In a motor's holding brake, springs press a flat piece against a friction disc, and an electromagnet pulls it back. This is that piece.

Datum: its face toward the magnet, on the shaft axis.

- Magnet poles: rings of 37 to 52 mm and 76 to 97 mm diameter, 0.2 mm away when the brake is closed. Flux is 1.26 mWb at pull-in.
- Nine springs, 7 mm across, on an 86 mm circle push with 100 N each.
- Three fixed posts, 8 mm in diameter, stand on the same circle at 15, 135 and 255°. They guide it and stop it turning.
- Friction lining on the other side: 56 to 76.5 mm diameter.
- It takes up to 13.5 N m, both ways.
- A turning circlip sweeps 32.7 mm diameter in its middle.
- Its thickness adds to the air gap's error; at most ±0.01 mm is allowed.
- Dry, about 100 °C. 6,000 a year.

Flux sets the thickness. All 1.26 mWb runs outward through the plate, and the tightest place is at the edge of the inner pole. There, 2π × 26 × 5.8 = 950 mm² keeps it at 1.3 T, which mild steel carries well. So the plate is 5.8 mm thick.

The outline is blanked, then both faces are ground, because blanking alone can't hold ±0.01 mm or give the lining a flat track. A phosphate coat guards against rust with little build-up.

The plate is 98 mm across and covers both poles and all nine springs. Three slots, 8.4 mm wide and open at the rim, slide on the posts with 0.4 mm play. At 13.5 N m each post takes 13.5 / 0.043 / 3 = 105 N, a light load on a 5.8 mm edge. The slots' outer corners are rounded 1.5 mm.

A 36 mm bore leaves 1.6 mm around the circlip.

The model, in CadQuery:

```python
"""Brake armature. z = 0 is the face toward the friction disc; the datum, the face toward the magnet, is at z = 5.8."""

import math
import cadquery as cq

BRAKE_D = 98
BRAKE_PCD = 86
BRAKE_SCREW_ANGLE = 15
BRAKE_SCREWS = 3
ARMATURE_T = 5.8
ARMATURE_BORE = 36
SPACER_D = 8
SPACER_PLAY = 0.4


def on_slot_mouth(edge):
    c = edge.Center()
    return math.hypot(c.x, c.y) > BRAKE_D / 2 - 0.01 and abs(c.y) > 0.01


slot_w = SPACER_D + SPACER_PLAY
slots = (  # slides on the spacers, which take its torque
    cq.Workplane("XY")
    .polarArray(BRAKE_PCD / 2 + 5, BRAKE_SCREW_ANGLE, 360, BRAKE_SCREWS)
    .slot2D(10 + slot_w, slot_w)
    .extrude(ARMATURE_T)
)

armature = (
    cq.Workplane("XY")
    .circle(BRAKE_D / 2)
    .extrude(ARMATURE_T)
    .cut(slots)
    .edges("|Z")
    .filter(on_slot_mouth)
    .fillet(1.5)
    .faces(">Z")
    .workplane(origin=(0, 0, ARMATURE_T))
    .hole(ARMATURE_BORE)
)

result = armature
```
